A small hand-turned latch on an outdoor product pivots round an M3 screw, and this part lets the screw be fully tight while the latch still turns. It stands on a threaded brass insert 4 mm across and ends under the screw's head. The latch is 2.6 mm thick with a 4.2 mm bore; below it, on the level of the insert's top, lies an O-ring of 4 mm bore and 1.5 mm cord that must be squeezed by 20 to 25 %. It will get wet, and 8,000 are needed a year.

Its length sets the O-ring's squeeze. I leave 1.15 mm for the 1.5 mm cord, which is 23 %, and add the latch's 2.6 mm: 3.75 mm in all. The screw's clamping force then runs from head to insert through metal, and neither latch nor rubber can be crushed.

The outside is 4 mm. That fills the O-ring's bore, gives the latch 0.2 mm of play on the diameter, and matches the insert that it stands on. A 3.1 mm bore slips over the screw and leaves a 0.45 mm wall.

Drawn brass bar already has the outside diameter, so a lathe only drills it, faces the end and parts it to length. Brass doesn't rust and makes a smooth pivot for plastic.

The model, in FreeCAD:

```python
"""Latch bush."""

import FreeCAD as App
import Part
from FreeCAD import Vector

LATCH_T = 2.6
WASHER_BORE = 4
WASHER_GAP = 1.15
BUSH_D, BUSH_BORE, BUSH_L = WASHER_BORE, 3.1, LATCH_T + WASHER_GAP  # the screw tightens on the bush, and the latch turns on it

outer = Part.makeCylinder(BUSH_D / 2, BUSH_L)
bore = Part.makeCylinder(BUSH_BORE / 2, BUSH_L)

result = outer.cut(bore)
Part.show(result)
```
